Each of two clip-on fingers of a toy gripper hangs on two links held between a pair of frame halves; this is the half without pins, 100,000 a year. From the inner link's axis, with x forward, y outward and z from the split, the other half brings pins tapering from 2.8 to 2.7 mm at (0, 0) and (0, 9), up to z = 8.5, and a 3.08 mm peg 4.6 mm long at (−9.5, −2.8), while the links' ends reach z = 4.4, swing from 22° inward to 33° outward and load a pin with up to 46 N. The inner link also has a tail, up to z = 3.65, that reaches 10.4 mm from its axis into the head and swings back as far as x = −6.4. The gripper's head has its flank at y = −6.7 and a lug there, 11 mm long about x = 0, out to y = −3 and from z = 8 to 11, and a latch 5.6 mm wide must hinge by hand on 2 mm pins, 11.8 mm over their ends, at y = 4.5, z = 11.3.

The half has to support the free ends of the link pins and still leave the links room to swing. I make it an ABS half shell with 1.6 mm walls, 12.5 mm deep, parted at its rim and open toward the finger. The links run 0.2 mm clear of its bosses. Two tapered holes follow the pins, and half of 46 N on 2.8 × 3.9 mm is about 2 MPa.

No screw holds the halves. The peg presses into a hexagonal socket of 3 mm across flats. The flats grip, and the corners let the air out. Once the unit is on the head, the lug enters an 11.3 mm slot and lies outside the wall at z = 7.9, so the halves cannot part.

The latch's pins rest on small floors near their ends and snap under lips 1.8 mm apart. That is 0.1 mm a side, little enough for these short, stiff lips.

The model, in CadQuery:

```python
"""Left frame. Here the inner link's axis stands at x = 75, y = 26, and the half lies below the split, so the brief's depths are negative z."""

from math import sqrt
import cadquery as cq

WALL = 1.6
DRAFT, RIB_DRAFT = 1.0, 0.6
PLAY = 0.3  # across a running fit
LATCH_BARB = 0.1
PEG = 3.0
HEAD_WIDE = 19.3
LINK_X = 75
INNER_Y = 26
OUTER_Y = 35
LINK_PIN_D = 3
FRAME_HALF, FRAME_PEG = 12.5, (65.5, 23.2)
LATCH_HINGE = (30.5, 11.3)
LATCH_PIN_D = 2
LATCH_WIDE = 5.6
LATCH_PINS = 5.9

LINK_PINS = [(LINK_X, INNER_Y), (LINK_X, OUTER_Y)]
HEAD_LUG = (LINK_X - 5.5, LINK_X + 5.5, 23)
LINK_HALF = 4.4
TAIL_WINDOW = (68.1, 80.8)

gap, top, (y, z), r = -(LINK_HALF + 0.2), -FRAME_HALF, LATCH_HINGE, LATCH_PIN_D / 2 + 0.1
lip, mouth = LATCH_WIDE / 2 + 1.7, LATCH_PIN_D / 2 - LATCH_BARB


def level(height, x=0, y=0):
    """A horizontal workplane at that height, with its origin at x, y."""
    return cq.Workplane("XY", origin=(x, y, height))


# the shell
outline = cq.Wire.makePolygon(
    [(61.4, HEAD_WIDE + 0.05, 0), (85.2, HEAD_WIDE + 0.05, 0), (84.6, 39.6, 0), (68.5, 39.6, 0)], close=True
)
outline = outline.fillet2D(5.5, [v for v in outline.Vertices() if v.Center().y > 39])
frame = cq.Workplane(outline).toPending().extrude(top, taper=RIB_DRAFT).faces("<Z").edges().chamfer(1.1)
frame = frame.cut(cq.Workplane(outline).toPending().offset2D(-WALL).extrude(top + WALL, taper=RIB_DRAFT))

# the window for the links and the tail, in two overlapping cuts
frame = frame.cut(
    level(0).polyline([(TAIL_WINDOW[0], 15), (90, 15), (90, 45), (TAIL_WINDOW[0], 45)]).close().extrude(gap, taper=DRAFT)
)
frame = frame.cut(
    level(0).polyline([(64, 29), (72.2, 25), (90, 25), (90, 45), (60, 45)]).close().extrude(gap, taper=DRAFT)
)

# bosses for the link pins, and the block for the peg
frame = frame.union(level(top + 1, *LINK_PINS[0]).circle(5.2 / 2).extrude(gap - top - 1, taper=RIB_DRAFT))
frame = frame.union(
    level(top + 1)
    .moveTo(LINK_X - 2.6, 38.6)
    .lineTo(LINK_X - 2.6, OUTER_Y)
    .threePointArc((LINK_X, OUTER_Y - 2.6), (LINK_X + 2.6, OUTER_Y))
    .lineTo(LINK_X + 2.6, 38.6)
    .close()
    .extrude(gap - top - 1, taper=RIB_DRAFT)
)
frame = frame.union(
    level(top + 1.3)
    .polyline([(63, 20), (TAIL_WINDOW[0] - 0.1, 20), (TAIL_WINDOW[0] - 0.1, 26), (64.8, 26)])
    .close()
    .extrude(-top - 1.3, taper=RIB_DRAFT)
)

# room for the head's lug
frame = frame.cut(
    level(top)
    .polyline([
        (HEAD_LUG[0] - PLAY / 2, 15),
        (HEAD_LUG[1] + PLAY / 2, 15),
        (HEAD_LUG[1] + PLAY / 2, HEAD_LUG[2] + 0.1),
        (HEAD_LUG[0] - PLAY / 2, HEAD_LUG[2] + 0.1),
    ])
    .close()
    .extrude(-7.9 - top)
)

# the latch's bearing: its pins lie on a floor at their ends, and snap under lips beside its knuckle
near, far = LATCH_WIDE / 2 + 0.1, LATCH_PINS + 1.3
frame = frame.union(
    level(top + 1, LINK_X, y).rarray(near + far, 1, 2, 1).rect(far - near, 4.8).extrude(-(z - r - 1.1) - top - 1)
)
floor = -(z - r - 1.2)
frame = frame.cut(level(top, LINK_X, y).rect(LATCH_WIDE + 0.2, 3.8).extrude(floor - top))
frame = frame.cut(level(top, LINK_X, y).rect(2 * lip, 2 * mouth).extrude(floor - top))
frame = frame.cut(level(floor, LINK_X, y).rect(2 * lip, 2 * r).extrude(-(z + 0.7) - floor))
end = LATCH_PINS + 0.1
frame = frame.cut(
    level(top, LINK_X, y).rarray(lip + end, 1, 2, 1).rect(end - lip, 2 * r).extrude(-(z - r) - top)
)

# cored holes for the link pins, with a lead at the mouth
pin_hole = LINK_PIN_D - 0.2
frame = frame.cut(level(gap).pushPoints(LINK_PINS).circle(pin_hole / 2).extrude(-9.5 - gap, taper=RIB_DRAFT))
frame = frame.cut(level(gap).pushPoints(LINK_PINS).circle(pin_hole / 2 + 0.2).extrude(-0.2, taper=45))

# hexagonal seat for a pressed peg: the flats grip and yield, and the corners let the air out
corners = PEG * 2 / sqrt(3)
frame = frame.cut(level(0, *FRAME_PEG).polygon(6, corners).extrude(-5))
frame = frame.cut(level(0, *FRAME_PEG).circle((corners + 0.2) / 2).extrude(-0.5, taper=45))

result = frame
```
